Wanted: the front bearing for the wire arm of a fuel level sender. It sits in a plastic boss on the housing's cover, and 100,000 are needed a year. Depths are from the boss's front face.

- The arm is stainless wire, 2.4 mm across, turning through 68°. Its bend starts 0.9 mm inside the face, with a 4.8 mm centreline radius, and must not touch.
- Play on the wire: 0.08 to 0.15 mm on diameter.
- Side load: 30 N during fitting, far less in use.
- The boss is 12.5 mm across, and the plastic ends 3.7 mm deep.
- A washer on the wire, 6.4 mm across, lies 4.45 mm deep and bears on the bushing when the arm is pulled.
- The bushing must neither turn nor pull out.
- It runs wet with petrol and ethanol, for 500,000 sweeps.

Brass, nickel plated against fuel, gives the steel wire a harder seat than the plastic boss would. The shape has no undercut in its bore, so it can be cold headed and pierced, with little waste at this volume.

The bore is 2.5 mm, which leaves 0.1 mm of play, and it runs parallel for 3.4 mm. In front it opens into a funnel 6.8 mm wide, which clears the wire's bend.

An 8.4 mm flange rests on the boss. The shank is 4.4 mm long and stands 0.7 mm out of the plastic, so the washer meets brass. A rolled groove, 1.2 mm wide and 0.4 mm deep, fills with plastic as the boss is moulded round it and stops the bushing from pulling out. Shrinkage onto the shank resists turning.

The model, in OpenSCAD:

```openscad
// Bushing.

$fn = 96;

FLANGE_D = 8.4;
FUNNEL_D = 6.8;
FLANGE_T = 0.8;
FUNNEL_H = 1.8;
SHANK_D = 6.5;
SHANK_L = 4.4;
LEAD_IN = 0.6;
BORE_D = 2.5;
// keys it in the cover
GROOVE_D = 5.7;
GROOVE_Z = -2;
GROOVE_W = 1.2;

RIM_R = 0.4;
FUNNEL_A = atan2(FUNNEL_H, (FUNNEL_D - BORE_D) / 2);  // slope from horizontal

function arc(c, r, a0, a1, n = 24) =
    [for (i = [0:n]) let (a = a0 + (a1 - a0) * i / n) c + r * [cos(a), sin(a)]];

module section() {
    difference() {
        polygon(concat(
            [
                [BORE_D / 2, -SHANK_L],
                [(SHANK_D - LEAD_IN) / 2, -SHANK_L],
                [SHANK_D / 2, LEAD_IN - SHANK_L],
                [SHANK_D / 2, 0],
                [FLANGE_D / 2, 0],
            ],
            // rounded rim of the flange and mouth of the funnel
            arc([FLANGE_D / 2 - RIM_R, FLANGE_T - RIM_R], RIM_R, 0, 90),
            arc([FUNNEL_D / 2 + RIM_R * tan(FUNNEL_A / 2), FLANGE_T - RIM_R],
                RIM_R, 90, 90 + FUNNEL_A),
            [[BORE_D / 2, FLANGE_T - FUNNEL_H]]
        ));
        translate([SHANK_D / 2, GROOVE_Z])
            square([SHANK_D - GROOVE_D, GROOVE_W], center = true);
    }
}

module bushing() {
    rotate_extrude() section();
}

bushing();
```
